Between a fixed bracket and a monitor post, this part turns about an upright shoulder screw.

Datum: the pivot's axis, on the part's underside; x right, y rearward, z up, mm.

- Shoulder 12 across. Low-friction washers lie below (56 across) and above (24 across), 27.9 apart.
- Sprung discs press the stack together with 2.5 kN.
- A fixed pin, 8 across, stands at (0,19) and rises 4 above the underside. It must limit the turn to 80 degrees, counter-clockwise seen from above, from the position given here.
- The post's flat back stands at y -80.5, with M6 screws at x -53 and -27, z 18.5.
- Hand load 150 N downward at (-48,-230), plus 54 N of arm weight at (-34,-142).
- 300 a year, indoors, dark finish.

The stack fixes the height at 27.9 mm, so the plan view is what remains to choose. A disc of 28 mm radius covers the lower washer fully. From it the body runs forward and left to a flat face 56 mm wide for the post.

The wide disc keeps the joint closed. The loads give about 43 N m at the pivot; 2.5 kN on 28 mm resists 70 N m.

The stop is an arc groove in the underside, 8.5 mm wide and 5 deep, on the pin's 19 mm radius. It needs no extra piece and is hidden. Its ends allow for the pin's 0.25 mm of play, so the turn is 80 degrees.

At the post's face about 26 N m remain. Over 18.5 mm to the lower edge, that pulls 700 N on each M6, in threads 15 mm deep.

It is milled from 6061-T6, with the bore reamed, and anodised black.

The part in FreeCAD (millimetres):

```python
"""Swivel. The origin is on the pivot's axis, 372.5 below the part's underside."""

import math
import FreeCAD as App
import Part
from FreeCAD import Vector

FRONT = Vector(0, -1, 0)
UP = Vector(0, 0, 1)
PITCH = {3: 0.5, 4: 0.7, 5: 0.8, 6: 1, 8: 1.25, 10: 1.5}  # ISO metric coarse
CORE = {3: 2.5, 4: 3.3, 5: 4.2, 6: 5, 8: 6.8, 10: 8.5}
LEAD_IN = 0.4


def grid(xs, ys, zs=(0,)):
    return [Vector(x, y, z) for x in xs for y in ys for z in zs]


def pair(half, middle=0):
    return (middle - half, middle + half)


def about(centre, points):
    return [Vector(centre[0] + p.x, centre[1] + p.y, p.z) for p in points]


def polar(radius, angle):
    a = math.radians(angle)
    return Vector(radius * math.cos(a), radius * math.sin(a), 0)


PIVOT_X = 40
ARM_TOP = 369.5
ARM_R = 28
SWING = 80
PIVOT_D = 12
PIVOT_L = 40
FRICTION_T = 3
WASHER_T = 2.5
DISCS = 3
DISC_H = 1.7
THRUST_T = 1.5  # PTFE-faced washer above the swivel
SWIVEL_LOW, SWIVEL_TOP = ARM_TOP + FRICTION_T, ARM_TOP + PIVOT_L - DISCS * DISC_H - WASHER_T - THRUST_T
STOP_R, STOP_D, STOP_L, STOP_SEAT, STOP_PLAY = 19, 8, 24, 17, 0.25
POST_Y = -84.5
POST_T = 4
POST_HOLES = grid(pair(13), [POST_Y], [391])


def prism(curves, low, height):
    """A closed outline in XY, extruded upward from low."""
    face = Part.Face(Part.Wire([c.toShape() for c in curves]))
    return face.translated(Vector(0, 0, low)).extrude(Vector(0, 0, height))


def drilled(shape, points, way, d, depth):
    """Holes that open toward way."""
    for p in points:
        shape = shape.cut(Part.makeCylinder(d / 2, depth, p, -way))
    return shape


def tapped(shape, points, way, m, depth):
    """Blind threads, with the tap drill three pitches deeper."""
    shape = drilled(shape, points, way, CORE[m], depth + 3 * PITCH[m])
    return drilled(shape, points, way, m, depth)


def reamed(shape, points, way, d, depth):
    """A fit, with its lead-in chamfer."""
    shape = drilled(shape, points, way, d, depth)
    for p in points:
        shape = shape.cut(Part.makeCone(d / 2 + LEAD_IN, d / 2, LEAD_IN, p, -way))
    return shape


short = math.degrees(STOP_PLAY / STOP_R)
(left, right), front = pair(ARM_R, -PIVOT_X), POST_Y + POST_T
front_left, front_right = Vector(left, front, 0), Vector(right, front, 0)
swivel = prism([
    Part.LineSegment(front_left, front_right),
    Part.LineSegment(front_right, polar(ARM_R, -30)),
    Part.Arc(polar(ARM_R, -30), polar(ARM_R, 65), polar(ARM_R, 160)),
    Part.LineSegment(polar(ARM_R, 160), front_left),
], SWIVEL_LOW, SWIVEL_TOP - SWIVEL_LOW)

# the stop pin's groove
start, end = 90 - SWING + short, 90 - short
middle = (start + end) / 2
half = STOP_D / 2 + STOP_PLAY
inner, outer = pair(half, STOP_R)
groove = prism([
    Part.Arc(polar(outer, start), polar(outer, middle), polar(outer, end)),
    Part.Arc(polar(outer, end), polar(STOP_R, end) + polar(half, end + 90), polar(inner, end)),
    Part.Arc(polar(inner, end), polar(inner, middle), polar(inner, start)),
    Part.Arc(polar(inner, start), polar(STOP_R, start) + polar(half, start - 90), polar(outer, start)),
], SWIVEL_LOW, STOP_L - STOP_SEAT - FRICTION_T + 1)
swivel = swivel.cut(groove)

swivel = reamed(swivel, [Vector(0, 0, SWIVEL_TOP)], UP, PIVOT_D, SWIVEL_TOP - SWIVEL_LOW)
swivel = tapped(swivel, about((-PIVOT_X, POST_T), POST_HOLES), FRONT, 6, 15)

result = swivel.removeSplitter()
Part.show(result)
```
